- Job: fixes a toothed belt to the rear face of a sliding saddle, and darkens a home switch.
- Datum: the saddle's rear face, level with its shaft; x right, y back, z up. The shaft lies 30.6 mm ahead.
- M3 threads at x = ±19, z = 2.5.
- The belt, 6 mm wide, lies in a 1.05 mm step below z = -2 and pulls up to 26 N.
- Its return run passes at y = 10.8 to 12.1, up to z = -2.5.
- A motor fills x = ±14 from z = 2 up; its flange reaches x = ±22 from z = 12 up.
- Home switch: 5 mm slot along x, centred at x = 26, y = 22.4. Its beam needs cover down to z = -5; the slot's floor is at -8.
- Deck at z = -11. A user may lift the carrier in front, which tips the saddle about its shaft; this must be checked early.
- Salt mist. 500 a year.

Clamp, flag and tipping stop all sit at the same end of the saddle, so one piece of 1.5 mm stainless 304 does the three jobs. It is cut on the laser, and only the flag is folded.

The flat part is 58 mm wide and covers the belt's step from end to end. Its middle is cut down to z = 1 to pass under the motor, and the two ears left beside the cut take the screws.

The flag is a strip 6 mm wide at the right edge. It rises to z = 11.25, crosses over the belt's return run and comes down into the switch, with 1.75 mm of air on each side and 3 mm below. At x = 23 to 29 it also clears the motor's flange.

The lower edge stands 1.3 mm above the deck. When the carrier is lifted, this edge meets the deck after 1.3 / 32 rad, about 2.3° of tipping.

The model, in FreeCAD:

```python
"""Belt clamp. Pinches the belt, carries the X home flag, and meets the deck if the carrier is lifted; the origin is on the tail's end, level with the shaft."""

import FreeCAD as App
import Part
from FreeCAD import Vector

DECK_Z = 75
SHAFT_Y = 147
SHAFT_Z = 86
SADDLE_UNDER = -8.5
TAIL_W = 58
TAIL_BACK = 30.6
CLAMP_SCREW_X = 19
CLAMP_SCREW_Z = 2.5
X_FLAG_W = 6
X_SENSOR_Y = 200
CLAMP_T = 1.5
MINUS_X = Vector(-1, 0, 0)
PLUS_Y = Vector(0, 1, 0)


def block(x0, x1, y0, y1, z0, z1):
    return Part.makeBox(x1 - x0, y1 - y0, z1 - z0, Vector(x0, y0, z0))


def fillet_bends(sheet, z, radius):
    """Rounds the edges along x at height z."""
    mid_x = (TAIL_W - X_FLAG_W) / 2
    edges = [e for e in sheet.Edges
             if abs(e.CenterOfMass.x - mid_x) < 1e-4 and abs(e.CenterOfMass.z - z) < 1e-4]
    return sheet.makeFillet(radius, edges)


SIDES = (-1, 1)

top, reach = CLAMP_SCREW_Z + 8, X_SENSOR_Y - SHAFT_Y - TAIL_BACK
half = CLAMP_T / 2
flag_end = DECK_Z + 6 - SHAFT_Z

clamp = block(-TAIL_W / 2, TAIL_W / 2, 0, CLAMP_T, SADDLE_UNDER - 1.2, CLAMP_SCREW_Z + 4)
clamp = clamp.cut(block(-15, 15, 0, CLAMP_T, 1, top))  # clears the Y motor

section = [
    (0, 0),
    (0, top + half),
    (reach + half, top + half),
    (reach + half, flag_end),
    (reach - half, flag_end),
    (reach - half, top - half),
    (CLAMP_T, top - half),
    (CLAMP_T, 0),
]
points = [Vector(TAIL_W / 2, y, z) for y, z in section]
flag = Part.Face(Part.makePolygon(points + points[:1])).extrude(MINUS_X * X_FLAG_W)
flag = fillet_bends(flag, top - half, CLAMP_T)
flag = fillet_bends(flag, top + half, 2 * CLAMP_T)
clamp = clamp.fuse(flag).removeSplitter()

for s in SIDES:
    clamp = clamp.cut(Part.makeCylinder(3.4 / 2, CLAMP_T, Vector(s * CLAMP_SCREW_X, 0, CLAMP_SCREW_Z), PLUS_Y))

result = clamp
Part.show(result)
```
